Requirements for the side plates of a saddle that hangs a robot's shelf on a machine beam. One plate stands on each side of the beam, and both should be the same piece.

Heights are measured down from the beam's top, widths from the plate's middle.
- A 15 mm top plate, 150 mm wide, lies on the beam and is welded between the two side plates.
- The beam has two M12 threads in each side, at ±45 and 98 down.
- On one side a shelf 150 mm wide is welded on, with its underside 83 down. Two braces, 12 mm thick and centred at ±68, run from there to 140 down.
- The shelf brings in 400 N m of bending, which pulls its upper side away from the beam, and 400 N m of twist, which turns the plate in its own plane.
- Painted after welding; 2,000 a year.

Everything welded to this plate is mild steel, so it is S235 too, laser-cut and tumbled before welding.

The height follows from the neighbours. The plate starts level with the top plate's upper face, 15 mm above the beam, and ends with the braces at 140 mm down: 155 mm in all. A width of 150 mm matches shelf and top plate, and takes both braces, which measure 148 mm over their outer faces.

Two 13.5 mm holes give the M12 screws some play on the beam's threads. They lie 42 mm above the lower edge. If the top plate helped nothing, the screws would hold 400 N m / 0.042 m = 9.5 kN between them, which two M12 bear easily. The twist, if they held it alone, would load each crosswise with 400 N m / 0.09 m = 4.4 kN, which they bear too. An 18 mm screw head leaves 6 mm to the shelf and 8 mm to the brace.

The thickness is 15 mm, as for the top plate; the shelf is 16 mm at this end. The rear plate carries less, but one piece for both sides saves a second drawing.

The model, in CadQuery:

```python
"""Upright: a side plate, drawn about its middle with Y up, so the beam's top is at Y = 62.5."""

import cadquery as cq

PLATE_T = 15
SADDLE_W = 150
SADDLE_H = 155
SADDLE_HOLE = 13.5
UPRIGHT_HOLE_PITCH, UPRIGHT_HOLE_Z = 90, 42  # where the load comes in, under the shelf and a socket's room from the braces


def beam_bolts():
    return [(side * UPRIGHT_HOLE_PITCH / 2, UPRIGHT_HOLE_Z - SADDLE_H / 2) for side in (-1, 1)]


result = (
    cq.Workplane("XY")
    .rect(SADDLE_W, SADDLE_H)
    .pushPoints(beam_bolts())
    .circle(SADDLE_HOLE / 2)
    .extrude(PLATE_T)
)
```
